A brush module hangs on two pivots. One fixes it sideways; this bush serves the other, which has to give way.

- Seat: a reamed Ø20 hole through an 8 mm aluminium bracket.
- Pin: stainless steel, Ø15.85, fixed in a disc whose face stands 4 mm from the bracket.
- Frame and module may differ by 1.5 mm in width. The disc must be able to come 2 mm closer, and then must not rub on metal.
- Nothing may stand out at the bracket's other face.
- Load: up to 300 N across the pin. Motion: a few degrees at work, 90° for service, by hand.
- Wet and gritty, with no greasing.
- 300 a year.

Running wet without grease against stainless steel points to acetal, which takes up little water and doesn't corrode.

The disc is 4 mm away and has to move 2, so the flange is 2 mm thick. It is Ø28, and if the module drifts fully over, the disc meets plastic. The body fills the bracket's 8 mm and ends flush, for 10 mm in all.

The outside is Ø20.06, a 0.06 mm press into the reamed hole, so no screw or glue is needed. The bore is made Ø16. Pressing in closes it by about as much, which leaves some 0.09 mm round the pin.

At 300 N the pressure is 300 / (16 × 10) = 1.9 MPa, little for acetal at such slow swings.

It is turned from rod and parted off, with chamfers that lead it into the bracket and the pin into it.

The part in FreeCAD (millimetres):

```python
"""Float bush."""

import FreeCAD as App
import Part
from FreeCAD import Vector

LEAD_IN = 0.5
BRACKET_T = 8
PIVOT_GAP = 4
PIVOT_FLOAT = 2  # a module is located at its driven arm alone; the idle arm's pin floats by this much either way, for the 1.5 by which frame and module may differ
PIN_D = 16

flange = PIVOT_GAP - PIVOT_FLOAT
length = flange + BRACKET_T
flange_r, bush_r, bore_r = 28 / 2, 20.06 / 2, PIN_D / 2

# the (r, z) corners of the half section, with a lead-in at both ends and on the flange's shoulder
points = [
    (flange_r - LEAD_IN, 0),
    (flange_r, LEAD_IN),
    (flange_r, flange - LEAD_IN),
    (flange_r - LEAD_IN, flange),
    (bush_r, flange),
    (bush_r, length - LEAD_IN),
    (bush_r - LEAD_IN, length),
    (bore_r + LEAD_IN, length),
    (bore_r, length - LEAD_IN),
    (bore_r, LEAD_IN),
    (bore_r + LEAD_IN, 0),
]
half_section = Part.Face(Part.makePolygon([Vector(r, 0, z) for r, z in points + points[:1]]))

result = half_section.revolve(Vector(0, 0, 0), Vector(0, 0, 1), 360)
Part.show(result)
```
